On a robot lawn mower, this part fixes a wheel's gearmotor to the side of the sealed plastic chassis and carries the output shaft's bearing and seal. Distances run outward from the chassis's collar face. The collar is 45.2 mm inside and 53 mm outside, with four screw bosses 29 mm fore and aft and 16 mm above and below the axle. The gearbox, 42 mm across, ends at 0 with a 20 mm boss standing 2 mm proud, and has four M3 threads on a 35 mm circle at 45°; it also supports the 10 mm shaft 4 mm inside that face. A 10 × 22 × 6 bearing is centred at 19 mm with a 10 × 22 × 6 lip seal outside it, and the part must end before 33 mm. The wheel pushes up at 43 mm with 33 N standing and 260 N after a drop, in mud and wet grass. We need 40,000 a year.

The drop load sits outboard of the bearing, so the bearing sees 260 × 47/23 = 530 N. A plastic seat would creep under the steady pressure of its press fit and lose it, and such blows would then knock the bearing about. I choose die-cast A380, which at 40,000 a year needs machining only in the 22 mm seat. One bore takes both bearing and seal, with a shoulder at 16 mm, so they share one centre. Sharp inside corners would start cracks in casting and die, so they have radii: 0.8 mm between nose and gussets, and 0.5 mm along the plate. The nose has 0.8° of draft, which is enough on an outside that shrinks away from the die. The radius at its foot then ends 0.1 mm short of the gearbox screws' heads; with 1.2° it would reach 0.07 mm under them. The 19 mm hole behind the shoulder is only 2.5 mm long, but if it were straight it would drag on its core, so it widens toward the back at 2°.

The nose round the bearing has a 3 mm wall. Four gussets, 1.6 mm thick at the top, run right to its end, so that no corner is left above them, and lead its bending into a 3.5 mm plate of about 70 × 56 mm. The moment at the collar is 260 N × 43 mm = 11 N·m, which pulls the lower two screws with about 125 N each.

A ring on the back, 45 mm outside and 42.2 mm inside, centres the flange in the collar and the gearbox in the flange. Round it runs a groove 1.5 mm deep. A 2 mm O-ring in it is squeezed by a quarter against the collar and keeps water out of that joint. The four gearbox screws pass through the plate inside the O-ring, so they need a sealing coat under their heads; without it, water would creep past them into the chassis.

The part in CadQuery (millimetres):

```python
"""Drive flange: z runs outward along the axle from the collar's face, x fore and aft, and y up."""

import math
import cadquery as cq

FLANGE_T = 3.5
FLANGE_NOSE = 29
GEAR_D = 42
FLANGE_SCREWS, GEAR_PCD = [(-29, 16), (29, 16)], 35
BEARING_D = 22
BEARING_Z = 16
NOSE_FILLET, FOOT_FILLET = 0.8, 0.5  # radii in the inside corners: between nose and gussets, and along the plate


def tan(degrees):
    return math.tan(math.radians(degrees))


def grown(points, by):
    """A closed counterclockwise outline moved outward."""
    corners = [cq.Vector(*p) for p in points]
    out = []
    for a, b, c in zip(corners[-1:] + corners[:-1], corners, corners[1:] + corners[:1]):
        m, n = ((q - p).normalized().cross(cq.Vector(0, 0, 1)) for p, q in ((a, b), (b, c)))
        corner = b + (m + n) * (by / (1 + m.dot(n)))
        out.append((corner.x, corner.y))
    return out


def outline(points, z, r, by=0):
    """A closed wire at height z with corners of radius r, moved outward."""
    wire = cq.Wire.makePolygon([cq.Vector(x, y, z) for x, y in grown(points, by)], close=True)
    return wire.fillet2D(r + by, wire.Vertices())


def prism(points, root, tip, draft, r):
    """An outline raised from height root to height tip: true to size at its tip, wider at its root."""
    wires = [outline(points, root, r, abs(tip - root) * tan(draft)), outline(points, tip, r)]
    return cq.Workplane(obj=cq.Solid.makeLoft(wires, True))


def lathe(profile):
    """An (r, z) profile turned about the axle."""
    return cq.Workplane("XZ").polyline(profile).close().revolve(360, (0, 0, 0), (0, 1, 0))


def post(root, tip, d, draft=1):
    """A boss or a core pin: d across at its tip, wider at its root."""
    return lathe([(0, root), (d / 2 + abs(tip - root) * tan(draft), root), (d / 2, tip), (0, tip)])


def near_axle(r, z0, z1):
    """Picks the edges whose middles lie within r of the axle and between two heights."""
    return lambda edge: math.hypot(edge.Center().x, edge.Center().y) < r and z0 < edge.Center().z < z1


flange = prism(
    [(-35, -22), (-14, -28), (14, -28), (35, -22), (35, 22), (14, 28), (-14, 28), (-35, 22)],
    0, FLANGE_T, 2, r=5,
)
flange = flange.union(post(FLANGE_T - 1, FLANGE_NOSE, 27.6, 0.8))
flange = flange.union(
    lathe([(GEAR_D / 2 + 0.1, 0.5), (22.5, 0.5), (22.45, -2.2), (22.15, -2.6), (GEAR_D / 2 + 0.25, -2.6)])
)

gusset = (
    cq.Workplane("XZ")
    .polyline([(13, 2), (27, 2), (15, FLANGE_NOSE), (13, FLANGE_NOSE)])
    .close()
    .extrude(10, both=True)
    .intersect(prism([(0, -0.8), (25, -0.8), (25, 0.8), (0, 0.8)], 0, FLANGE_NOSE + 1, 1.5, r=0.7))
    .val()
)
gussets = cq.Workplane("XY").newObject(
    [gusset.rotate(cq.Vector(0, 0, 0), cq.Vector(0, 0, 1), a) for a in range(0, 360, 90)]
)
flange = flange.union(gussets)  # cleaned, so that nose and gussets end in one face

# The corners beside the nose come first: the smaller radius along the plate then runs round them
flange = flange.edges().filter(near_axle(15, 10, 20)).fillet(NOSE_FILLET)
flange = flange.edges().filter(near_axle(27, FLANGE_T - 0.01, FLANGE_T + 0.01)).fillet(FOOT_FILLET)

bore = lathe([
    (0, -1), (10.8, -1), (10.2, BEARING_Z - 3), (9.5 + 2.5 * tan(2), BEARING_Z - 2.5), (9.5, BEARING_Z),
    (BEARING_D / 2, BEARING_Z), (BEARING_D / 2, FLANGE_NOSE - 0.5),
    (BEARING_D / 2 + 0.5, FLANGE_NOSE), (BEARING_D / 2 + 0.5, FLANGE_NOSE + 1), (0, FLANGE_NOSE + 1),
])
flange = flange.cut(bore, clean=False)
flange = flange.cut(lathe([(23.2, -0.1), (23.3, 1.5), (25.9, 1.5), (26, -0.1)]), clean=False)  # for an O-ring 47 x 2

flange_pin = post(FLANGE_T + 0.1, -1, 4.2, 2).val()
gear_pin = post(FLANGE_T + 0.1, -0.1, 3.3, 2).val()
flange_screws = (
    cq.Workplane("XY")
    .pushPoints([(x, side * y) for x, y in FLANGE_SCREWS for side in (-1, 1)])
    .eachpoint(lambda loc: flange_pin.moved(loc))
)
gear_screws = (
    cq.Workplane("XY")
    .polarArray(GEAR_PCD / 2, 45, 360, 4)
    .eachpoint(lambda loc: gear_pin.moved(loc))
)
flange = flange.cut(flange_screws, clean=False).cut(gear_screws, clean=False)

result = flange
```
